Thirty blood-sample tubes, 13 or 16 mm across and 75 or 100 mm long, stand on a flat round plate that turns at 90°/s; this part keeps them upright on a circle of 108 mm radius. Datum is the axis and the plate's top face. A 9 mm spigot and a 4 mm pin at 42 mm radius come up through the plate, and a central M6 thumb screw holds the part down. On the 108 mm circle the plate has thirty 5 mm holes, the first in line with the pin; a tube's round foot sinks up to 0.5 mm into its hole, which centres it. A code reader at the side looks at the tubes between 21 and 51 mm up. The surrounding wall has a radius of 127 mm, and its flat window for the reader comes to 126.5 mm from the axis. A rubber ring that presses the tubes outward lies under the part's top, between radii of 90 and 104 mm. It is wiped clean daily. Volume: 600 a year.

The tubes need guiding near their tops and must be bare lower down for the reader. So the part is a hat: a floor on the plate, a sloping wall, and a top 72 mm up with thirty 16.6 mm sockets. A 75 mm tube still stands at least 2.5 mm proud for the fingers.

At 600 a year, a mould for a 248 mm part pays against routing thirty sockets and a deep shape each time. ABS at an even 2.5 mm wall suits it. The inner wall leans about 14° and the rim about 3°, so the part leaves the mould freely.

The rim hangs only to 60 mm above the plate, 9 mm over the reader's field. Neighbouring sockets are 6 mm apart. A 9.1 mm hole at the centre and a 4.2 mm pin hole at 42 mm radius locate the disk. The outer radius of 124 mm leaves 3 mm to the wall and 2.5 mm to its window.

The model, in CadQuery:

```python
"""Sample disk. Its axis is z, and the plate's top face lies at z = 124."""

import cadquery as cq

SAMPLE_PLACES = 30
SAMPLE_CIRCLE = 108
SEAT_Z = 122
SPIGOT_D = 9
DISK_PIN = (42, 0)
DISK_PIN_D = 4
DISK_PIN_PLAY = 0.1
MOULDED = 2.5
SAMPLE_TOP = 196
SAMPLE_R = 124
SOCKET_D = 16.6


def bent(thickness, *points):
    """The section of a bent sheet that lies left of a path; a corner's third number is its inner radius."""
    ways = [(cq.Vector(*b[:2]) - cq.Vector(*a[:2])).normalized() for a, b in zip(points, points[1:])]
    near, far, rounds = [], [], []
    for point, a, b in zip(points, ways[:1] + ways, ways + ways[-1:]):
        shift = cq.Vector(-a.y - b.y, a.x + b.x) * (thickness / (1 + a.dot(b)))
        near.append((point[0], point[1]))
        far.append((point[0] + shift.x, point[1] + shift.y))
        if len(point) > 2:
            inner, outer = point[2], point[2] + thickness
            left_turn = a.cross(b).z > 0
            rounds.append((near[-1], outer if left_turn else inner))
            rounds.append((far[-1], inner if left_turn else outer))
    section = cq.Sketch().polygon([*near, *far[::-1], near[0]])
    for corner, radius in rounds:
        section = section.vertices(cq.selectors.NearestToPointSelector((*corner, 0))).fillet(radius).reset()
    return section


def disk_seat_holes(low, high, play=0):
    seat = cq.Workplane("XY", origin=(0, 0, low))
    spigot = seat.circle((SPIGOT_D + play) / 2).extrude(high - low)
    pin = seat.center(*DISK_PIN).circle((DISK_PIN_D + DISK_PIN_PLAY + play) / 2).extrude(high - low)
    return spigot.union(pin)


def sample_profile():
    return [(SAMPLE_R, SAMPLE_TOP - 12), (SAMPLE_R - 0.6, SAMPLE_TOP, 0.8), (88, SAMPLE_TOP, 1.5), (70, SEAT_Z + 2 + MOULDED, 3), (0, SEAT_Z + 2 + MOULDED)]


carrier = (
    cq.Workplane("XZ")
    .placeSketch(bent(MOULDED, *sample_profile()))
    .revolve(360, (0, 0, 0), (0, 1, 0))
)

top = cq.Workplane("XY", origin=(0, 0, SAMPLE_TOP - MOULDED))
sockets = top.polarArray(SAMPLE_CIRCLE, 0, 360, SAMPLE_PLACES).circle(SOCKET_D / 2).extrude(MOULDED)
# the slot marks the outer side, to which the tube's barcode must face
slot_end = SAMPLE_R - 4.2
slots = (
    top.polarArray((SAMPLE_CIRCLE + slot_end) / 2, 0, 360, SAMPLE_PLACES)
    .rect(slot_end - SAMPLE_CIRCLE, 6)
    .extrude(MOULDED)
)

carrier = carrier.cut(sockets.union(slots)).cut(disk_seat_holes(SEAT_Z, SEAT_Z + 6, 0.1))

result = carrier
```
